The upper arm of a bench robot is a straight hollow link between two end flanges, and it must be light, stiff and clean outside. Each flange enters it with a spigot 80.9 mm in diameter and 25 mm long and meets it at a shoulder 86 mm across; the two shoulders stand 222 mm apart. The link carries up to 150 N m in bending or in twist, hose clamps grip its outside, and it works among splashes and dust. The yearly need is 4,000.

For a given weight a thin round tube is the best answer to bending and twist together. Extruded 6061-T6 tube of 86 mm with a 3 mm wall comes nearly finished, runs flush with the flanges and gives the clamps a plain round seat.

An extruded bore is not true enough for a thin glue line. Each end is therefore bored from 80 to 81 mm, 26 mm deep, which leaves 0.05 mm of glue all round the spigot and a little room beyond its end. A short taper leads back to the 80 mm bore, and a small chamfer at the mouth lets the spigot in without wiping off the glue.

The weakest section is the bored end, with a 2.5 mm wall. There 150 N m gives 150,000 / 13,300 = 11 MPa. Twist puts about 0.6 MPa on the glue, so no screws or rivets are needed. Anodising protects the outside.

CAD program (build123d, mm):

```python
"""Upper arm tube."""

from types import SimpleNamespace
from build123d import *

UPPER_ARM = 425
UPPER_ARM_OFFSET = 138  # beside axis 1
WRIST_LINK = 99.7  # axis 4 to axis 6
RATIO = 101  # 202 teeth on the output, 200 on the fixed flexspline
GEAR_EFFICIENCY = 0.65
GAP = 0.5  # between a housing's mouth and the rim that it turns against
CLIP_ROOM = 2
LEAD_IN = 0.5
LARGE_RIM = SimpleNamespace(bore=104, width=13, seat=113.6, band=116.6, hole=6.8, screw=5, length=14, count=8, dowel=4, dowel_length=10)
SMALL_RIM = SimpleNamespace(bore=66, width=7.5, seat=73.2, band=75.6, hole=3.9, screw=3, length=10, count=6, dowel=3, dowel_length=8)
LARGE = SimpleNamespace(
    name="Large", rim=LARGE_RIM, barrel=118, branch=115, centre=64, blend=6, cap_rim=33,
    cap_top=71, cap_taper=2.5, cap_crown=3.5, cap_corner=20, cap_tilt=2,  # heights of the cap are over the branch's axis
    room=109, waist=113, pocket_floor=19, notch=(50, 24, 57),  # cast hollows, the barrel inside the branch; the cable notch: from x, width, from z
    cells=(92, 108), web=(50, 53),  # cored out round the stator, from both sides of a web: diameters, heights
    gear=25, spline=85, spline_width=10, teeth=63.5, hat=2.5, collar=5, skirt=92, track=100, gap_seal=111, tight=0.04,  # strain wave gear and gap seal
    cross=110, cross_bore=68, cross_track=91, cross_width=20.5, cross_at=9, cross_pilot=1.5,  # crossed roller bearing
    screw=4, gear_circle=102, gear_count=12, gear_length=35, output_circle=77, output_length=25, output_seat=-9,
    seat=37, back=76, plate=6, plate_d=100, hub=44,  # faces of the stator ring, and the bearing plates on them
    stator=85, stack=23, winding=5.5, stack_at=44, air_gap=63, rotor=51, shoulder=83,  # frameless motor
    ball="6805", ball_bore=25, ball_d=37, ball_width=7, ball_ring=28.8, washer=(32, 0.4, 1.7, 3.1),  # wave washer: bore, sheet, working height, free height
    seal=32, nose_seal=32, seal_width=4, shaft_bore=20.5, tube=19, tube_bore=16, guide_bore=13.5, nose_press=0.06, tail_press=0.06,  # press: interference at an end of the cable tube
    encoder=41, star=68, scallop=30, star_hub=31, waves=1, pin_circle=62, lead_circle=73, lead_hole=8,  # waves: height of the tolerance ring's
    circlip=SimpleNamespace(thick=1.2, groove=22.9, back=3, lug=4.4, gap=4.2, eye=2),  # DIN 471
    ball_clip=SimpleNamespace(thick=1.2, groove=23.9, back=3, lug=4.4, gap=4.2, eye=2), ball_shield=34,  # DIN 471 at the front bearing, and the bearing's recessed shield, over which its lugs turn
    post_circle=92, posts=(0, 135, 225), plate_screws=(60, 180, 300), board=100, board_hole=18,
    solenoid=16, stud=8, stud_length=7, pin=5,  # brake unit
    shaft_socket=(31, 180),  # radius and angle on the board
    leads=dict(branch=(46, 22, -10, 24.5, 16), motor=(49, 328, 0, 35, 12), brake=(52, 90, 90, 9, 0), encoder=(52, 270, 270, 9, 0)),
    motor_pegs=[(10.05, -4.2), (10.05, 4.2)], motor_plug_height=5.5, phase_wire=2, motor_rpm=3200, peak_amps=20,  # Mini-Fit socket
    torque=2.4, gear_rated=87, gear_average=140, peak=150, slip=2)  # N m: motor all day, gear at 2000 rpm, gear all day, joint's limit, slip of the brake star
SMALL = SimpleNamespace(
    name="Small", rim=SMALL_RIM, barrel=76, branch=74, centre=45, blend=6, cap_rim=26,
    cap_top=62.5, cap_taper=1.5, cap_crown=2, cap_corner=7, cap_tilt=-1,
    room=67, waist=71, pocket_floor=11, notch=(31, 14, 43), cells=(56, 66), web=(36, 39),
    gear=14, spline=50, spline_width=6, teeth=35.6, hat=2, collar=4, skirt=56, track=62, gap_seal=71, tight=0.03,
    cross=70, cross_bore=38, cross_track=54, cross_width=15, cross_at=7, cross_pilot=1,
    screw=3, gear_circle=64, gear_count=8, gear_length=25, output_circle=44, output_length=16, output_seat=-4.5,
    seat=27, back=53, plate=5, plate_d=63, hub=29,
    stator=50, stack=14, winding=4, stack_at=32, air_gap=35, rotor=26, shoulder=48.8,
    ball="6802", ball_bore=15, ball_d=24, ball_width=5, ball_ring=17.9, washer=(20.5, 0.25, 1.3, 2.3),
    seal=21, nose_seal=20, seal_width=3, shaft_bore=11, tube=10, tube_bore=8, guide_bore=6.3, nose_press=0.05, tail_press=0.04,
    encoder=26, star=44, scallop=18, star_hub=20, waves=0.75, pin_circle=39, lead_circle=42, lead_hole=6,
    circlip=SimpleNamespace(thick=1, groove=13.4, back=2.1, lug=3.5, gap=3.3, eye=1.7),
    ball_clip=SimpleNamespace(thick=1, groove=14.3, back=2.2, lug=3.6, gap=3.3, eye=1.7), ball_shield=22,
    post_circle=56, posts=(60, 180, 300), plate_screws=(0, 120, 240), board=65, board_hole=10,
    solenoid=11, stud=5, stud_length=6, pin=4,
    shaft_socket=(26, 150),
    leads=dict(branch=(29, 12, -22, 24.5, 20), motor=(30.5, 334, 0, 21.5, 8), brake=(31.5, 100, 100, 7.5, 5), encoder=(31.5, 270, 270, 7.5, 7)),
    motor_pegs=[(4.32, 0)], motor_plug_height=2.5, phase_wire=1.4, motor_rpm=3800, peak_amps=5,  # Micro-Fit socket
    torque=0.42, gear_rated=7.8, gear_average=11, peak=28, slip=0.3)
LARGE.reach = UPPER_ARM_OFFSET - LARGE.centre - GAP  # barrel axis to the branch's rim
SMALL.reach = WRIST_LINK - SMALL.centre - GAP
BALL_LIP = 1.5
GEAR_ROOM = 1.5  # in front of the wave generator
TUBE_BOSS = 2
TUBE_STOP = 1
GUARD_WALL = 1.2
GUARD_PLAY = 1.4
GUARD_EAR = (7, 2)
BOARD_POST = 30
CAP_POST = 8
BOARD = 1.6
SLIP_SQUEEZE = 0.04
for size in (LARGE, SMALL):
    size.spline_at = size.cross_at - size.cross_pilot - size.spline_width
    size.hat_at = size.cross_at + size.cross_width
    size.deck = size.back + size.plate  # outer face of the rear plate
    size.plate_room = size.plate_d + 1.5
    size.front_ball = size.seat - size.ball_width
    size.seal_at = size.front_ball - CLIP_ROOM - size.seal_width  # the shaft seal, flush with the front plate's nose
    size.rear_ball = size.deck - BALL_LIP - size.washer[2] - size.ball_width
    size.board_at = size.deck + BOARD_POST
    size.cap_seat = size.board_at + BOARD + CAP_POST
    size.reader_at = size.encoder / 2 - 3.5  # output readers
    size.hub_seat = size.ball_bore - 1  # nose seal, wave generator and tolerance ring on the rotor shaft
    size.nose_floor = size.spline_at - GEAR_ROOM - size.seal_width  # of the nose seal's seat in the output flange
    size.star_bore = size.hub_seat + 2 * (size.waves - SLIP_SQUEEZE)
    size.output_screws = 2 * size.rim.count
    size.tube_at = -GAP - size.rim.width - TUBE_BOSS + TUBE_STOP  # the cable tube's front end
    size.gap_seal_width = size.collar - 1
    size.guard = size.star + 2 * (GUARD_PLAY + GUARD_WALL)  # at its foot
    size.guard_circle = size.guard + GUARD_EAR[0]
    size.rated = min(size.torque * RATIO * GEAR_EFFICIENCY, size.gear_average)  # what the joint holds all day
UPPER_TUBE, UPPER_TUBE_WALL, UPPER_FLARE = 86, 3, 28
TUBE_LAP = 25
TUBE_SKIM = 0.5
UPPER_TUBE_LENGTH = UPPER_ARM - 2 * (LARGE.reach + UPPER_FLARE)


def section(*corners):
    """Half section of a round piece, from corners (diameter, z); a third number chamfers that corner, a fourth rounds it."""
    with BuildSketch(Plane.XZ) as half:
        Polygon(*[(corner[0] / 2, corner[1]) for corner in corners], align=None)
        for diameter, z, *edge in corners:
            if edge:
                vertex = half.vertices().sort_by_distance((diameter / 2, z, 0))[0]
                fillet(vertex, edge[1]) if len(edge) > 1 else chamfer(vertex, edge[0])
    return half.sketch


def tube_seat(tube, wall):
    return tube - 2 * wall + 2 * TUBE_SKIM


def link_tube_section(tube, wall, length):
    seat, bore, lap = tube_seat(tube, wall), tube - 2 * wall, TUBE_LAP + 1
    return section((seat, 0, LEAD_IN), (tube, 0), (tube, length), (seat, length, LEAD_IN), (seat, length - lap), (bore, length - lap - 1), (bore, lap + 1), (seat, lap))


tube = UPPER_TUBE
wall = UPPER_TUBE_WALL
length = UPPER_TUBE_LENGTH

with BuildPart() as link:
    revolve(link_tube_section(tube, wall, length), Axis.Z)

result = link.part
```
